Where the cable harness leaves the robot's waist, the cables twist inside a fabric guard sleeve 42 mm across, and may drag it round by up to 60° each way. Please design the piece that guides it there and keeps it off the edges.

It sits in an aluminium cap, in a pocket 54 mm in diameter and 18 mm deep that opens downward. The cap is screwed down on the turret, which closes the pocket. The holes above and below are both 46 mm, on the same axis as the pocket. The sleeve must turn freely, because the cables inside need their whole length to twist. Nobody can grease this spot later. Only the sleeve's light side pull acts on it. We build 400 arms a year, with one in each.

A dry, slow-turning fabric sleeve wants a smooth plastic surface, so this is a ring turned from acetal tube.

The outside is 54.1 mm for the 54 mm pocket, a light press that holds it while the cap is fitted. It is 17.5 mm long in an 18 mm pocket, so the cap seats on the turret and not on the bush.

The bore is turned to 43 mm, and the press closes it by about 0.1 mm. It leaves the 42 mm sleeve about 0.45 mm all round. It is also 3 mm smaller than the metal holes, so the sleeve meets acetal before it can reach their edges. Both mouths flare to 47 mm over 6 mm. That is wider than the 46 mm holes beside them, so no plastic edge stands in the sleeve's way from either side. A straight land of 5.5 mm remains in the middle.

The model, in build123d:

```python
"""Waist bush, where it stands in the robot: z = 0 is the underside of the robot's base, and the turret's face that closes the pocket lies at z = 382."""

import math
from typing import NamedTuple
from build123d import *

PITCH = {3: 0.5, 4: 0.7, 5: 0.8, 6: 1, 8: 1.25, 10: 1.5, 12: 1.75, 25: 1.5, 32: 1.5}
TAP_DRILL = {3: 2.5, 4: 3.3, 5: 4.2, 6: 5, 8: 6.8, 10: 8.5, 12: 10.2, 25: 23.5, 32: 30.5}
LEAD_IN = 0.5
DRILL_POINT = 140


class Round(NamedTuple):
    """A turned shape along z. Each side is z, (diameter, to z), (diameter, to z), ...; (from, to diameter, to z) is a cone."""
    outside: tuple
    inside: tuple = ()
    edge: float = LEAD_IN

    def section(self):
        """Its (radius, z) outline, with every square outer corner chamfered."""
        def side(steps):
            z, points = steps[0], []
            for *ds, to in steps[1:]:
                points += [p for p in ((ds[0] / 2, z), (ds[-1] / 2, to)) if p not in points[-1:]]
                z = to
            return points

        outer = side(self.outside)
        ring = outer + (side(self.inside) if self.inside else [(0, outer[0][1]), (0, outer[-1][1])])[::-1]
        points = []
        for a, b, c in zip(ring[-1:] + ring, ring, ring[1:] + ring[:1]):
            into, out = Vector(*b) - Vector(*a), Vector(*c) - Vector(*b)
            if b[0] > 0 and self.edge and into.normalized().cross(out.normalized()).Z > 0.999:
                size = min(self.edge, 0.4 * into.length, 0.4 * out.length)
                points += [tuple(Vector(*b) + way.normalized() * size)[:2] for way in (-into, out)]
            else:
                points.append(b)
        return points


J1_MOTOR_FACE = 384
CAP_POCKET = (54, 18)
WAIST_PAD = J1_MOTOR_FACE - 2  # the turret's face under the cap, as cast
BUSH_BORE, BUSH_FLARE, BUSH_PRESS = 43, (47, 6), 0.1  # the sleeve turns freely in it; each mouth's diameter and depth
BUSH_Z = (WAIST_PAD + 0.5, WAIST_PAD + CAP_POCKET[1])
WAIST_BUSH = Round((BUSH_Z[0], (CAP_POCKET[0] + BUSH_PRESS, BUSH_Z[1])),
                   (BUSH_Z[0], (BUSH_FLARE[0], BUSH_BORE, BUSH_Z[0] + BUSH_FLARE[1]), (BUSH_BORE, BUSH_Z[1] - BUSH_FLARE[1]), (BUSH_BORE, BUSH_FLARE[0], BUSH_Z[1])))


def turn(points, plane=Plane.XY, mode=Mode.ADD):
    """Revolves a (radius, z) outline about the plane's normal."""
    with BuildSketch(Plane(plane.origin, plane.x_dir, -plane.y_dir)) as outline:
        Polygon(*points, align=None)
    return revolve(outline.sketch, Axis(plane.origin, plane.z_dir), mode=mode)


def hole_outline(group):
    r, depth, point = group.d / 2, group.depth, 1 / math.tan(math.radians(DRILL_POINT / 2))
    if group.through or group.kind == "seat":
        return [(0, 0), (r, 0), (r, depth), (0, depth)]
    core, floor = drilled(group)
    return [(0, 0), (r, 0), *([(r, depth), (core / 2, depth)] if floor > depth else []), (core / 2, floor), (0, floor + core / 2 * point)]


def drilled(group):
    """The drill's diameter and its full depth under a tap or reamer."""
    if group.kind == "tap":
        return TAP_DRILL[group.d], group.depth + 2.5 * PITCH[group.d]
    return (round(group.d - 0.2, 1), group.depth + 1) if group.kind == "ream" else (group.d, group.depth)


def drill(*groups):
    for group in groups:
        tool = turn(hole_outline(group), mode=Mode.PRIVATE)
        add([Plane(spot, z_dir=group.way).location * tool for spot in group.spots], mode=Mode.SUBTRACT)


def make_round(shape, *groups):
    with BuildPart() as piece:
        turn(shape.section())
        drill(*groups)
    return piece.part


result = make_round(WAIST_BUSH)
```
